We need the link that lifts a live contact from an earthed crank, inside a gas-filled breaker pole. The pins are Ø10 and 110 mm apart, centre to centre.

- Upper end: a stem Ø24 with a slot 8.4 wide. The slot's floor is 16 above the pin; the stem ends 12 below it.
- Lower end: a crank of 47 mm radius, also slotted 8.4. Its metal reaches 11 beyond the pin, and in the lowest position its hub comes within 13.1 of the link's centreline, 27 above the pin.

The link stays within 4° of upright. It pushes and pulls with up to 1.3 kN, reversing at every operation. Between the two ends it must withstand 28 kV for a minute and 75 kV impulse, in SF6 at 3.8 bar absolute that has seen arcs. Yearly need: 1800.

The link has to insulate and pull at once, which rules out metal. Glass-epoxy laminate G10 does both and can be milled from sheet, with the fibres running along the rod.

It is 8 thick, leaving 0.2 each side in the slots. It is 24 wide with round ends: the 12 mm radius clears the stem's slot floor by 4. The crank's hub sets the width: the rod's edge passes it by 1.1. At 26 wide only 0.1 would be left, which the lacquer or 0.3° at the crank uses up, so some rods would strike the hub at each opening and chafe through their lacquer. Beside each Ø10 hole 14 mm of width remain, so 1.3 kN gives 12 MPa in the laminate, and 16 MPa under the pin. In compression it would buckle only above 10 kN.

In the lowest position the crank's hub comes within 1.1 of the rod's edge 27 above the pin, so 110 − 12 − 27 = 71 mm of surface stay free. At 75 kV that is 1.1 kV per millimetre, which the impulse test must confirm. Arced SF6 attacks bare glass fibre, so the milled edges and holes are lacquered. The plain shape has no step or pocket where dust could settle.

CAD program (CadQuery, mm):

```python
"""Tie rod."""

import cadquery as cq

ROD_L, ROD_W, ROD_T, ROD_PIN = 110, 24, 8, 10

length = ROD_L
width = ROD_W
thickness = ROD_T
first_hole = ROD_PIN
second_hole = ROD_PIN

result = (
    cq.Workplane("XY")
    .center(length / 2, 0)
    .slot2D(length + width, width)
    .extrude(thickness)
    .cut(cq.Workplane("XY").circle(first_hole / 2).extrude(thickness))
    .cut(cq.Workplane("XY").center(length, 0).circle(second_hole / 2).extrude(thickness))
)
```
